Everything live in a drain pump's 230 V motor, except two terminal blades, has to be enclosed by this part. With the shaft axis and the motor's joint face as datum, it covers two wired coils of 23 × 38.4 mm section, centred 12 mm either side of the axis and 24 mm back, and running from 15 to 40 mm off it at right angles to both, with a bobbin collar round each bore that reaches on to 14 and 41 mm; their terminal blocks reach 47 mm back, a 3.5 mm thick thermal protector lies on one coil, and the blades leave at 58 mm, 18.9 mm either side. The motor body offers a floor at 2.5 mm with a 2 mm wide, 2.8 mm high tongue midway between the coils, and two spring latches, 57 mm apart inside, with windows from 10.5 to 13.5 mm back and from 27 to 35 mm off the axis towards the coils, which must draw coils and core down without play. Screwdriver access is needed 30.7 mm either side of the axis and 17.8 mm off it towards the coils; 500,000 a year.

The surest cover for wires and soldered joints is plastic with no seam over them, so the casing is injection moulded round the finished coils. Flame-retardant PBT-GF30 suits the mains and the heat of a stalled motor.

The main block is 52.8 mm wide. It puts at least 1.6 mm of plastic round the coils' outer sides and 1 mm over the bobbin ends. Only the blades and the bores for the core's legs stay open. Hoods cover the protector and terminal blocks, and a wall runs up round the tabs to 58 mm.

Each side has a catch 1.4 mm proud of the latch line. Its back slopes at 12°, and the latch comes to rest on the slope while still sprung out by about 0.6 mm. That spring pulls the stator down and takes up play. A groove grips the tongue with 0.045 mm a side.

Two round recesses of 5.5 mm radius let the screwdriver past.

CAD program (CadQuery, mm):

```python
"""Coil casing."""

from math import cos, radians, sin, sqrt, tan
import cadquery as cq

DRAFT = 0.6
SLOPE = tan(radians(DRAFT))
TIGHT = 0.045  # interference a side
SCREW_R = 35.5
SCREW_ANGLES = (270, 30, 150)
BODY_T = 2.5
SKIRT_X = 28.5
WINDOW_Y = (27, 35)
WINDOW_Z = (10.5, 13.5)
TONGUE_W = 2
TONGUE_H = 2.8
SHEET, SHEETS, STACK_Z = 0.5, 50, 11.5  # the die stacks to height, with a sheet more or less as the strip runs
STACK = SHEET * SHEETS
LEG_X = 12
LEG_W = 10
YOKE_Y = (41, 51)
CASING_X, CASING_Y, CASING_Z, CASING_R, CASING_T = 26.4, (14, YOKE_Y[0]), (BODY_T + 0.3, 45.4), 5, 1.3
COIL_Y, COIL_Z, COIL_L = sum(CASING_Y) / 2, STACK_Z + STACK / 2, CASING_Y[1] - CASING_Y[0]
BARREL, BARREL_R, COIL_BUILD, CHEEK_T, COVER = (LEG_W + 2.4, STACK + 2.8), 1.2, 5.3, 1.2, 1
COIL, WOUND_L = [size + 2 * COIL_BUILD for size in BARREL], COIL_L - 2 * (COVER + CHEEK_T)
BLOCK_W = 20
BLOCK_T = 3
BLOCK_Z = (16, 23)
POCKET_X = 6.9
BLOCK_Y = (WOUND_L + BLOCK_T) / 2
RAIL_X, RAIL_Y, RAIL_Z = 30, (32, 37), 27.5
CATCH, CATCH_ANGLE, LATCH_SPRING, DRIVER_R = 1.4, 12, 0.6, 5.5
TAB_W, TAB_T, TAB_X, TAB_Y = 6.3, 0.8, LEG_X + POCKET_X, COIL_Y + BLOCK_Y  # 6.3 x 0.8 quick-connect tab, DIN 46244
TAB_Z, TAB_ANGLE, TAB_NECK, TAB_BEND, BLADE, TAB_HOLE = 58, 45, 0.8, 1, 9.5, 1.6
STEM_L, STEM_W, TAG_L, TANG_KEY, WAIST, WAIST_Z = 4, 3.6, 9, 2.2, 1.6, 49.5
STEM_Z = COIL_Z + BLOCK_Z[1] - STEM_L
TANG_L = TAB_Z - STEM_Z
PROTECTOR, PROTECTOR_AT = (7, 15, 3.5), (LEG_X, 29, COIL_Z + COIL[1] / 2)
UP = (True, True, False)


def barrel():
    """The outline that the wire is wound on: round corners, and draft for the slides."""
    x, z = BARREL[0] / 2, BARREL[1] / 2
    half = [(x, z - x * SLOPE), (0, z), (-x, z - x * SLOPE)]
    return (
        cq.Workplane("XZ", origin=(0, COIL_L / 2, 0))
        .polyline(half + [(-u, -v) for u, v in half])
        .close()
        .extrude(COIL_L)
        .edges("|Y")
        .filter(lambda e: abs(e.Center().x) > 1)
        .fillet(BARREL_R)
    )


def coil_form():
    """The outside of a wound bobbin: coil and cheeks, a collar at each end, and the terminal block."""
    block = cq.Workplane("XY", origin=(0, BLOCK_Y, BLOCK_Z[0])).box(BLOCK_W, BLOCK_T, BLOCK_Z[1] - BLOCK_Z[0], centered=UP)
    return (
        cq.Workplane("XY")
        .box(COIL[0], COIL_L - 2 * COVER, COIL[1])
        .edges("|Y")
        .fillet(BARREL_R + COIL_BUILD)
        .union(barrel())
        .union(block)
    )


def make_tab():
    # Along x: stem in the bobbin, waist that the wire is wrapped and soldered on, hole that keys it in the casing, and the blade, bent up
    c, s = cos(radians(TAB_ANGLE)), sin(radians(TAB_ANGLE))
    outer = TAB_BEND + TAB_T

    def bend(radius, angle):
        return TAB_NECK + radius * sin(radians(angle)), outer - radius * cos(radians(angle))

    x, z = bend(outer, TAB_ANGLE)
    tip = (x + BLADE * c, z + BLADE * s)
    tab = (
        cq.Workplane("XZ", origin=(0, TAB_W / 2, 0))
        .moveTo(-TANG_L, 0)
        .lineTo(TAB_NECK, 0)
        .threePointArc(bend(outer, TAB_ANGLE / 2), (x, z))
        .lineTo(*tip)
        .lineTo(tip[0] - TAB_T * s, tip[1] + TAB_T * c)
        .lineTo(*bend(TAB_BEND, TAB_ANGLE))
        .threePointArc(bend(TAB_BEND, TAB_ANGLE / 2), (TAB_NECK, TAB_T))
        .lineTo(-TANG_L, TAB_T)
        .close()
        .extrude(TAB_W)
    )
    for middle, length in ((STEM_L / 2 - TANG_L, STEM_L), (WAIST_Z - TAB_Z, WAIST)):
        tab = tab.cut(cq.Workplane("XY", origin=(middle, 0, 0)).rarray(1, STEM_W + 2, 1, 2).box(length, 2, 2 * TAB_T))
    tab = tab.cut(cq.Workplane("XY", origin=(-TANG_KEY, 0, 0)).circle(TAB_HOLE / 2).extrude(TAB_T))
    end = cq.Plane(origin=(tip[0], 0, tip[1]), xDir=(c, 0, s), normal=(-s, 0, c))
    corners = cq.Workplane(end).rarray(1, TAB_W, 1, 2).polygon(4, 1.4 * sqrt(2)).extrude(TAB_T)
    hole = cq.Workplane(end).center(-4, 0).circle(TAB_HOLE / 2).extrude(TAB_T)
    return tab.cut(corners).cut(hole)


TABS = [cq.Plane(origin=(x, TAB_Y + TAB_T / 2, TAB_Z), xDir=(0, 0, 1), normal=(0, -1, 0)).location for x in (-TAB_X, TAB_X)]
TAGS = [(s * (LEG_X - POCKET_X), TAB_Y, STEM_Z) for s in (-1, 1)]
COILS = [(s * LEG_X, COIL_Y, COIL_Z) for s in (-1, 1)]


def casing_inserts():
    """The wired coils, as they stand in the casing's mould, with the stub of each bobbin's gate."""
    stub = cq.Workplane("XY", origin=(COIL[0] / 2, (WOUND_L + CHEEK_T) / 2, 0)).box(0.24, 0.9, 1.4)
    form, tab, tag = coil_form().union(stub), make_tab(), make_tag()
    return [
        *[form.translate(place) for place in COILS],
        *[cq.Workplane(obj=tab.val().moved(place)) for place in TABS],
        *[tag.translate(place) for place in TAGS],
        make_protector().translate(PROTECTOR_AT),
    ]


def make_tag():
    return cq.Workplane("XY").box(STEM_W, TAB_T, TAG_L, centered=UP)


def make_protector():
    return cq.Workplane("XY").box(*PROTECTOR, centered=UP)


# It is moulded round windings, protector, leads and joints, and leaves only the blades and the bobbins' bores bare
(front, back), inserts = CASING_Z, casing_inserts()
hood, width = COIL_Z + BLOCK_Z[1] + CASING_T, 2 * (LEG_X + CASING_T) + BLOCK_W
casing = (
    cq.Workplane("XY", origin=(0, COIL_Y, (front + back) / 2))
    .box(2 * CASING_X, COIL_L, back - front)
    .edges("|Y")
    .fillet(CASING_R)
)
for z in (front, back):
    casing = casing.cut(cq.Workplane("XY", origin=(0, COIL_Y, z)).box(TONGUE_W - 2 * TIGHT, COIL_L, 2 * TONGUE_H))

# Side rails, cored from behind
rail = (
    cq.Workplane("YZ", origin=(CASING_X - CASING_R, sum(RAIL_Y) / 2, (RAIL_Z + back) / 2))
    .placeSketch(cq.Sketch().rect(RAIL_Y[1] - RAIL_Y[0] + 0.2, back - RAIL_Z - 0.2).vertices().fillet(0.8))
    .extrude(RAIL_X - CASING_X + CASING_R, taper=DRAFT)
)
cores = (
    cq.Workplane("YX", origin=(0, sum(RAIL_Y) / 2, back))
    .rarray(1, 2 * CASING_X + 1, 1, 2)
    .rect(2.6, 3.6)
    .extrude(back - RAIL_Z - CASING_T, taper=DRAFT)
)
casing = casing.union(rail).union(rail.mirror("YZ")).cut(cores)

# Catches; the latches spring onto their sloping backs and draw the core down on its seats
fall = tan(radians(CATCH_ANGLE))
half = [
    (SKIRT_X - 0.2, WINDOW_Z[0] + 0.2),
    (SKIRT_X + CATCH, WINDOW_Z[1] - 0.6),
    *[(x, WINDOW_Z[1] + (SKIRT_X + LATCH_SPRING - x) * fall) for x in (SKIRT_X + CATCH, CASING_X - 1)],
]
catches = (
    cq.Workplane("XZ", origin=(0, WINDOW_Y[1] - 0.5, 0))
    .polyline(half + [(-x, z) for x, z in half[::-1]])
    .close()
    .extrude(WINDOW_Y[1] - WINDOW_Y[0] - 1)
)
casing = casing.union(catches)

# Hoods over the protector and the terminal blocks, a wall round tags and tabs, and room for the screwdriver
casing = casing.union(
    cq.Workplane("XY", origin=(PROTECTOR_AT[0], PROTECTOR_AT[1], back - 1))
    .placeSketch(cq.Sketch().rect(PROTECTOR[0] + 2.2 * CASING_T, PROTECTOR[1] + 2.2 * CASING_T).vertices().fillet(1))
    .extrude(hood - back + 1, taper=1)
)
for start, end, thick in ((COIL_Z + BLOCK_Z[0] - CASING_T, hood, BLOCK_T + 2.2 * CASING_T), (hood, TAB_Z, BLOCK_T + 1)):
    casing = casing.union(
        cq.Workplane("XY", origin=(0, TAB_Y, start))
        .rect(width + (thick - BLOCK_T) / 2, thick)
        .extrude(end - start, taper=1)
    )
casing = casing.cut(
    cq.Workplane("XY")
    .pushPoints([(SCREW_R * cos(radians(a)), SCREW_R * sin(radians(a))) for a in SCREW_ANGLES[1:]])
    .circle(DRIVER_R)
    .extrude(back)
)
for insert in inserts:
    casing = casing.cut(insert)

result = casing
```
